It links a toy figure's shoulder to its forearm, and both joints are posed by hand. Datum: shoulder axis, x rearward, y up, z outward, with z = 0 one millimetre outside the body.

- Shoulder: a collar on the body, 10.8 mm outside, ends at z = 5.7. Its bore runs 11.5 inward: first 8.6 across for 1.7, then 7.2, and 6.1 over the last 1.2, open behind.
- Elbow: parallel axis at (-13, -34). The forearm's collar has the same bore; it starts at z = 6.9 and runs outward.
- An O-ring, 7 x 1 mm, sits in each wide mouth and must give the friction, 40 mN·m.
- The forearm is a drum 32 across. Its rim has a notch with edges tangent to a circle of 7.5 mm radius about the elbow, each 59.5° from the notch's middle. The arm passes through it and must stop the forearm 25° each way. The drum's end wall is at z = 13.3.
- Joints go together without tools or loose fasteners.
- 30,000 a year.

Both collars end in a narrow lip, which invites a snap. Each pivot starts as an unslit 7 mm journal, 2.8 long, that squeezes the O-ring in its 0.8 mm gap. Beyond it two fingers, 9 mm long, carry beads 6.8 across that spring out behind the 6.1 lip.

Each finger bends by 0.35 as it passes. With 1.6 mm of thickness that strains the root by 1.5 x 1.6 x 0.35 / 81, about 1%, which ABS takes. Afterwards the fingers stand free with 0.3 of end play, 0.15 each way, so creep can't loosen the friction.

The shoulder's pivot points inward and the elbow's outward. The elbow's stands in a well 11.4 across that lets the forearm's collar in. Around the elbow the arm's edges lie 7.5 from the axis, one toward the shoulder and one straight back. These meet the notch's edges as stops. The arm is 13 thick there, 0.3 under the drum's wall. The rest is a shell with 1.5 walls, open inward, with a shoulder plate 24 wide.

The model, in CadQuery:

```python
"""Right upper arm."""

import math
import cadquery as cq

DRAFT = 1
FINE_DRAFT = 0.6  # ribs, cores and grooves
PLAY = 0.2
GRIP = 2.8  # pegs and sockets are straight so far, and drafted beyond
LEAD = 0.4  # lead-in of pegs and sockets
PEG_D = 7
BEAD_L = 1.6
RING_BORE = 7
WALL = 1.5
INNER_R = 0.5
PIVOT_FINGER_L, PIVOT_FINGER_W, PIVOT_SLIT, PIVOT_CORE_D = 9, 3.2, 3.8, 3.4
PIVOT_BEAD_D = 6.8
PIVOT_LIP_D = 6.1
PIVOT_LIP_L = 1.2
END_PLAY = 0.15
COLLAR_D = 10.8
UPPER_ARM_L, ARM_CRANK = 34, 13  # the elbow lies so far below and before the shoulder
ARM_X = 40
FOREARM_X = 40.6
RING_FLAT = 36.5
RING_WALL = 2.2
AXIS_DEEP = 8  # the shoulder's axis lies so far behind the body's front edge
PAULDRON_W, PAULDRON_TOP, PAULDRON_DROP = 24, 12.2, 8.5
PAULDRON_CROWN = ((-9, 12.8), (2.5, 9.4), (12.8, 4.2))  # (height over the shoulder, thickness)
PAULDRON_EDGE_R, PAULDRON_LIP, PAULDRON_LIP_H = 3.5, 0.4, 1.5
ARM_W, ARM_T, ARM_NECK_T, ARM_NECK_L, ARM_EDGE_R = 15, 13, 10.2, 18, 2
FOREARM_T = 14.2
DOME_H = 3.6
WELL_D = 11.4  # the forearm's collar reaches so wide a well in the upper arm
SHOULDER_END = RING_FLAT - RING_WALL - AXIS_DEEP * math.tan(math.radians(DRAFT))  # where the shoulder's bore opens inside the body, from the figure's middle
ELBOW_IN_ARM = (-ARM_CRANK, -UPPER_ARM_L)
PIVOT_L = GRIP + PIVOT_FINGER_L  # from a pivot's root to its beads
PIVOT_NECK = PIVOT_L - 2 * PIVOT_LIP_L  # to its neck
SHOULDER_ROOT = SHOULDER_END - END_PLAY + PIVOT_L - ARM_X  # the roots, from the upper arm's inner face
ELBOW_ROOT = FOREARM_X + FOREARM_T + DOME_H + END_PLAY - PIVOT_L - ARM_X


def tan(degrees):
    return math.tan(math.radians(degrees))


def drafted_disc(diameter, start, end, lean=DRAFT, at=(0, 0)):
    """A round body from z = start to z = end, its side leaning in."""
    r, length = diameter / 2, abs(end - start)
    return cq.Solid.makeCone(r, r - length * tan(lean), length, cq.Vector(*at, start), cq.Vector(0, 0, end - start))


def turned(profile):
    """A body of revolution about z, through (radius, z) corners."""
    return cq.Workplane("XZ").polyline(profile).close().revolve(360, (0, 0), (0, 1))


def pivot_slit():
    """The room between a pivot's fingers, with round corners at their roots."""
    half, top = PIVOT_SLIT / 2, PIVOT_L + BEAD_L + 1
    wide = half + (top - GRIP) * tan(FINE_DRAFT)
    return (
        cq.Workplane("YZ", origin=(-PEG_D, 0, 0))
        .polyline([(-half, GRIP), (half, GRIP), (wide, top), (-wide, top)])
        .close()
        .extrude(2 * PEG_D)
        .edges("|X")
        .edges("<Z")
        .fillet(INNER_R)
    )


def pivot_peg():
    """From z = 0: a stiff journal for the friction ring, then two long fingers at +y and -y, whose square beads catch behind the socket's lip."""
    r, neck, bead, tip = RING_BORE / 2, (PIVOT_LIP_D - PLAY) / 2, PIVOT_BEAD_D / 2, PIVOT_L + BEAD_L
    shank = r - (PIVOT_NECK - GRIP) * tan(FINE_DRAFT)
    side = [(r, 0), (r, GRIP), (shank, PIVOT_NECK), (neck, PIVOT_NECK + shank - neck), (neck, PIVOT_L), (bead, PIVOT_L), (bead, PIVOT_L + LEAD), (neck - 0.1, tip)]
    fingers = cq.Workplane("XY").rect(PIVOT_FINGER_W, 2 * PEG_D).extrude(tip, taper=FINE_DRAFT)
    journal = turned([(0, 0), (r, 0), (r, GRIP - LEAD), (r - 0.7 * LEAD, GRIP), (0, GRIP)])
    return turned([(0, 0), *side, (0, tip)]).intersect(fingers).cut(pivot_slit()).union(journal)


def pauldron(inset):
    """The shoulder plate's outside, or a surface that lies inset within it."""
    r, low = PAULDRON_W / 2 - inset, inset - PAULDRON_DROP
    brow = PAULDRON_TOP - PAULDRON_W / 2
    arch = (
        cq.Workplane("XY")
        .moveTo(-r, brow)
        .lineTo(-r, low)
        .lineTo(r, low)
        .lineTo(r, brow)
        .threePointArc((0, brow + r), (-r, brow))
        .close()
        .extrude(ARM_T + 1, taper=2)
    )
    crown = [(y, t - 1.06 * inset) for y, t in PAULDRON_CROWN]
    plate = (
        cq.Workplane("YZ", origin=(-PAULDRON_W, 0, 0))
        .moveTo(*crown[0])
        .threePointArc(crown[1], crown[2])
        .lineTo(crown[2][0], 0)
        .lineTo(crown[0][0], 0)
        .close()
        .extrude(2 * PAULDRON_W)
        .intersect(arch)
    )
    return plate.faces("%CYLINDER").edges("not <Y").fillet(PAULDRON_EDGE_R - inset)


def arm_outline(inset):
    """From the shoulder down, and forward to the elbow."""
    return (
        cq.Workplane("XY")
        .polyline([(0, 0), ELBOW_IN_ARM, (0, -UPPER_ARM_L)])
        .close()
        .offset2D(ARM_W / 2 - inset)
    )


def is_crown_edge(edge):
    box = edge.BoundingBox()
    return box.zmin > 5 and box.ymin < -4 and (box.ylen > 1 or edge.Center().y < -UPPER_ARM_L)


def arm_form(inset):
    reach = ARM_W + ARM_CRANK
    return (
        cq.Workplane("YZ", origin=(-reach, 0, 0))
        .polyline([(-3, 0), (-3, ARM_NECK_T - inset), (-ARM_NECK_L, ARM_T - inset), (-2 * UPPER_ARM_L, ARM_T - inset), (-2 * UPPER_ARM_L, 0)])
        .close()
        .extrude(2 * reach)
        .edges("|X")
        .edges(cq.selectors.NearestToPointSelector((0, -ARM_NECK_L, ARM_T)))
        .fillet(30 - inset)
        .intersect(arm_outline(inset).extrude(ARM_T + 1, taper=DRAFT))
        .edges()
        .filter(is_crown_edge)
        .fillet(ARM_EDGE_R - inset)
        .union(pauldron(inset))
    )


def arm_pivots():
    """The shoulder's pivot points inward, the elbow's outward; the tips of that one show on the forearm's dome."""
    return [
        cq.Location(cq.Plane((0, 0, SHOULDER_ROOT), xDir=(0, 1, 0), normal=(0, 0, -1))),
        cq.Location((*ELBOW_IN_ARM, ELBOW_ROOT)),
    ]


def make_right_upper_arm():
    # the lip along the shoulder plate's lower edge
    lip = pauldron(-PAULDRON_LIP).intersect(
        cq.Workplane("XY")
        .center(0, -PAULDRON_DROP)
        .rect(2 * PAULDRON_W, 2 * PAULDRON_LIP_H)
        .extrude(ARM_T + 1, taper=DRAFT)
    )
    # the post of the shoulder's pivot and the cup of the elbow's
    hollow = (
        arm_form(WALL)
        .cut(drafted_disc(COLLAR_D - 2 * LEAD, ARM_T, SHOULDER_ROOT))
        .cut(drafted_disc(WELL_D + 2 * WALL, ARM_T, ELBOW_ROOT - WALL, at=ELBOW_IN_ARM))
    )
    arm = (
        arm_form(0)
        .union(lip)
        .cut(hollow)
        .cut(drafted_disc(WELL_D, ARM_T, ELBOW_ROOT, FINE_DRAFT, ELBOW_IN_ARM))
    )
    pivot = pivot_peg().val()
    for place in arm_pivots():
        arm = arm.union(cq.Workplane(obj=pivot.moved(place)))
    for place, depth in zip(arm_pivots(), (GRIP, 0)):  # each is cored down to the wall behind it
        arm = arm.cut(drafted_disc(PIVOT_CORE_D, GRIP + INNER_R, -depth, FINE_DRAFT).moved(place))
    return arm


result = make_right_upper_arm()
```
